Positions (z) run from the mouth face, in mm.

- Job: pressure shell of a 1 inch hydraulic female coupler, ISO 7241-A size 25. 200 bar, burst 800; oil, mud, rain. 50,000 a year.
- Plug: nose 34.3, collar 36.6, locked face z 36, sealing nose from z 19.7. Pulls 18.6 kN mouthward.
- Twelve 6.5 balls at z 10.7 carry that pull. They move radially and mustn't fall inward.
- O-ring 34 × 2.5, with a 1.2 back-up ring mouthward.
- Sleeve: bore 47.2, stopped at z 20.7; skirt bore 54.3. Its spring, 48.7 inside, rests at z 34.4.
- Stop ring: 2.5 wire, mean radius 23, z 5.5.
- Poppet: head 28.7, lifts 5. Shut, its 75° cone (to the axis) is 26.5 across at z 41.15; 11 kN.
- Guide: 29.9 across, z 67 to 72, then circlip DIN 472 30 × 1.2.
- Rear: G1 female, 18 deep; 41 spanner. Length up to 110.

Every inside feature can be reached from the mouth or the port, so one piece of C45 bar will do, turned in two chuckings and zinc plated.

The ball holes are drilled 6.7 mm from outside and narrow to 6.1 mm at radius 18.85 mm, which stops the balls. The steel between them, 263 mm², carries 18.6 kN at 71 MPa.

The O-ring groove is 38.3 mm across and starts 0.3 mm behind the seal bore's edge, to meet the nose early. Outside, a 48 mm step stops the sleeve and centres its spring, and a 53.9 mm collar backs the spring.

The throat is 25.4 mm. Behind it the chamber opens to 36 mm so that oil can pass the head, and a 1.5 mm radius relieves the seat's root, which 11 kN bends. A 29 mm ledge still lets the head in.

A 4.6 mm relief gives the thread tool its run-out. Where the spanner flats just overlap it, 3.7 mm of wall is left, at 91 MPa hoop stress.

The model, in FreeCAD:

```python
"""Body."""

import math
import FreeCAD as App
import Part
from FreeCAD import Vector

EDGE, ROOT_R, LEAD_ANGLE = 0.3, 0.5, 30  # broken edges, loaded inside corners, lead-in cones
LENGTH, BARREL_D, NOSE_CHAMFER = 98.5, 45.5, 0.8
PILOT_D, PILOT_Z = 47, 7.2  # guides the sleeve's land
STEP_D = 48  # ends the sleeve's stroke and centres its spring
COLLAR_D, COLLAR_Z, COLLAR_END_Z = 53.9, 34.4, 36.4  # backs the sleeve spring
MARK_R, MARK_DEPTH, MARK_Z = 1.5, 0.8, (58.4, 81.3)  # round grooves: mid-barrel, and at the start of the hexagon
HEX_AF, HEX_Z, HEX_CHAMFER_ANGLE = 41, 80.3, 60
MOUTH_D, SEAL_BORE_D = 36.7, 34.4
MOUTH_LEAD = 2.2  # deep enough for the shoulder behind the shortest standard shank, 34
BALLS, BALL_Z = 12, 10.7
PLUG_FACE_Z = BALL_Z + 25.3  # of a locked plug
SEAL_BORE_Z, FLOOR_Z = PLUG_FACE_Z - 16.3, PLUG_FACE_Z + 0.5  # the standard's shortest sealing nose is 16.3
BALL_HOLE_D, DRILL_POINT = 6.7, 118
BALL_LIP_D, BALL_LIP_R = 6.1, 18.85  # the hole's narrow end keeps the ball out of the bore
GLAND_D, GLAND_Z, GLAND_W = 38.3, SEAL_BORE_Z + 0.3, 4.2  # squeezes the O-ring 20% on the plug's nose
THROAT_D, SEAT_Z, SEAT_ANGLE = 25.4, FLOOR_Z + 4.5, 75  # a wide, shallow seat passes the rated flow at a short lift
CHAMBER_D, CHAMBER_END_Z, CHAMBER_ANGLE = 36, 59.5, 30
SEAT_ROOT_R = 1.5  # the shut poppet bends the seat about this corner at each pulse of pressure
LEDGE_D, GUIDE_BORE_D, LEDGE_Z = 29, 30, 66.6
CLIP_Z = 72
CLIP_GROOVE_D = 31.4
CLIP_GROOVE_W = 1.3
PORT_D = 33.25
PORT_CORE_D = 30.5
PORT_DEPTH = 18
RELIEF_D, RELIEF_W, PORT_CHAMFER_D = 33.6, 4.6, 33.6
RECESS_D = 52.1  # the sleeve's recess, which lets the balls out
RAMP_Z, RAMP_ANGLE = 2.7, 30  # the sleeve's ramp, shallow enough to drive dry balls in without wedging them; it also places the stop ring
LAND_END_Z = 13.2
STROKE = 7.5
RING_WIRE, RING_R = 2.5, 23
RING_GROOVE_R = 1.5


def run(d1, d2, angle=45):
    """Length of a cone between two diameters, at this angle to the axis."""
    return abs(d1 - d2) / 2 / math.tan(math.radians(angle))


def seat(d, proud=0):
    """The point of the valve seat at this diameter, or one that stands so far proud of it."""
    return d, SEAT_Z + (d - THROAT_D) / 2 / math.tan(math.radians(SEAT_ANGLE)) - proud


def on_ramp(radius, ball):
    """Where the centre of a ball or wire lies along the sleeve when it touches the ramp."""
    return RAMP_Z + run(RECESS_D, 2 * radius, RAMP_ANGLE) - ball / 2 / math.sin(math.radians(RAMP_ANGLE))


STEP_Z = LAND_END_Z + STROKE
RING_Z = on_ramp(RING_R, RING_WIRE)
BALL_SHOULDER_R = BALL_LIP_R + run(BALL_HOLE_D, BALL_LIP_D, DRILL_POINT / 2)
THREAD_END_Z = LENGTH - PORT_DEPTH
PORT_END_Z = THREAD_END_Z - RELIEF_W
NOSE = [
    (BARREL_D - 2 * NOSE_CHAMFER, 0), (BARREL_D, NOSE_CHAMFER),
    (BARREL_D, PILOT_Z), (PILOT_D, PILOT_Z + run(BARREL_D, PILOT_D, LEAD_ANGLE)),
    (PILOT_D, STEP_Z), (STEP_D, STEP_Z), (STEP_D, COLLAR_Z),
    (COLLAR_D - 2 * EDGE, COLLAR_Z), (COLLAR_D, COLLAR_Z + EDGE)]
BARREL = [
    (COLLAR_D, COLLAR_END_Z - EDGE), (COLLAR_D - 2 * EDGE, COLLAR_END_Z), (BARREL_D, COLLAR_END_Z, ROOT_R),
    (BARREL_D, LENGTH - run(BARREL_D, HEX_AF - 2 * EDGE, HEX_CHAMFER_ANGLE)), (HEX_AF - 2 * EDGE, LENGTH)]
SOCKET = [
    (MOUTH_D + 2 * MOUTH_LEAD * math.tan(math.radians(LEAD_ANGLE)), 0), (MOUTH_D, MOUTH_LEAD),
    (MOUTH_D, SEAL_BORE_Z - run(MOUTH_D, SEAL_BORE_D, LEAD_ANGLE)), (SEAL_BORE_D, SEAL_BORE_Z), (SEAL_BORE_D, FLOOR_Z, ROOT_R)]
THROAT = [(THROAT_D, FLOOR_Z), seat(THROAT_D)]
CHAMBER = [
    (*seat(CHAMBER_D), SEAT_ROOT_R), (CHAMBER_D, CHAMBER_END_Z), (LEDGE_D, CHAMBER_END_Z + run(CHAMBER_D, LEDGE_D, CHAMBER_ANGLE))]
GUIDE_SEAT = [
    (LEDGE_D, LEDGE_Z), (GUIDE_BORE_D, LEDGE_Z),
    (GUIDE_BORE_D, PORT_END_Z - run(GUIDE_BORE_D, PORT_CORE_D)), (PORT_CORE_D, PORT_END_Z)]
PORT = [
    (RELIEF_D, PORT_END_Z), (RELIEF_D, THREAD_END_Z), (PORT_D, THREAD_END_Z),
    (PORT_D, LENGTH - run(PORT_D, PORT_CHAMFER_D)), (PORT_CHAMFER_D, LENGTH)]


def section(outline):
    """The half section inside a closed outline."""
    points = [Vector(d / 2, 0, z) for d, z, *_ in outline]
    edges = []
    last = points[-1]  # a sharp corner
    for i, corner in enumerate(points):
        if len(outline[i]) == 3:
            radius = outline[i][2]
            back = (points[i - 1] - corner).normalize()
            ahead = (points[i + 1] - corner).normalize()
            half_angle = back.getAngle(ahead) / 2
            reach = radius / math.tan(half_angle)
            start, end = corner + back * reach, corner + ahead * reach
            middle = corner + (back + ahead).normalize() * (radius / math.sin(half_angle) - radius)
            edges.append(Part.LineSegment(last, start).toShape())
            edges.append(Part.Arc(start, middle, end).toShape())
            last = end
        else:
            edges.append(Part.LineSegment(last, corner).toShape())
            last = corner
    return Part.Face(Part.Wire(edges))


def turned(half):
    return half.revolve(Vector(0, 0, 0), Vector(0, 0, 1), 360)


ball_hole = turned(section([
    (0, THROAT_D / 2), (BALL_LIP_D, THROAT_D / 2), (BALL_LIP_D, BALL_LIP_R),
    (BALL_HOLE_D, BALL_SHOULDER_R), (BALL_HOLE_D, STEP_D / 2), (0, STEP_D / 2)
])).rotated(Vector(0, 0, 0), Vector(0, 1, 0), 90).translated(Vector(0, 0, BALL_Z))
ball_holes = [
    ball_hole.rotated(Vector(0, 0, 0), Vector(0, 0, 1), i * 360 / BALLS)
    for i in range(BALLS)
]

body = turned(section(NOSE + BARREL + (SOCKET + THROAT + CHAMBER + GUIDE_SEAT + PORT)[::-1]))
for z in MARK_Z:
    body = body.cut(Part.makeTorus(BARREL_D / 2 - MARK_DEPTH + MARK_R, MARK_R, Vector(0, 0, z)))
body = body.cut(Part.makeTorus(RING_R - RING_WIRE / 2 + RING_GROOVE_R, RING_GROOVE_R, Vector(0, 0, RING_Z)))
for d, z, width in (GLAND_D, GLAND_Z, GLAND_W), (CLIP_GROOVE_D, CLIP_Z, CLIP_GROOVE_W):
    body = body.cut(Part.makeCylinder(d / 2, width, Vector(0, 0, z)))

hex_r = HEX_AF / 2 / math.cos(math.radians(30))
hex_points = [
    Vector(hex_r * math.cos(math.radians(a)), hex_r * math.sin(math.radians(a)), HEX_Z)
    for a in range(30, 390, 60)
]
hexagon = Part.Face(Part.makePolygon(hex_points + hex_points[:1])).extrude(Vector(0, 0, LENGTH - HEX_Z))
around_hex = Part.makeCylinder(BARREL_D, LENGTH - HEX_Z, Vector(0, 0, HEX_Z)).cut(hexagon)

result = body.cut(around_hex).cut(ball_holes).removeSplitter()
Part.show(result)
```
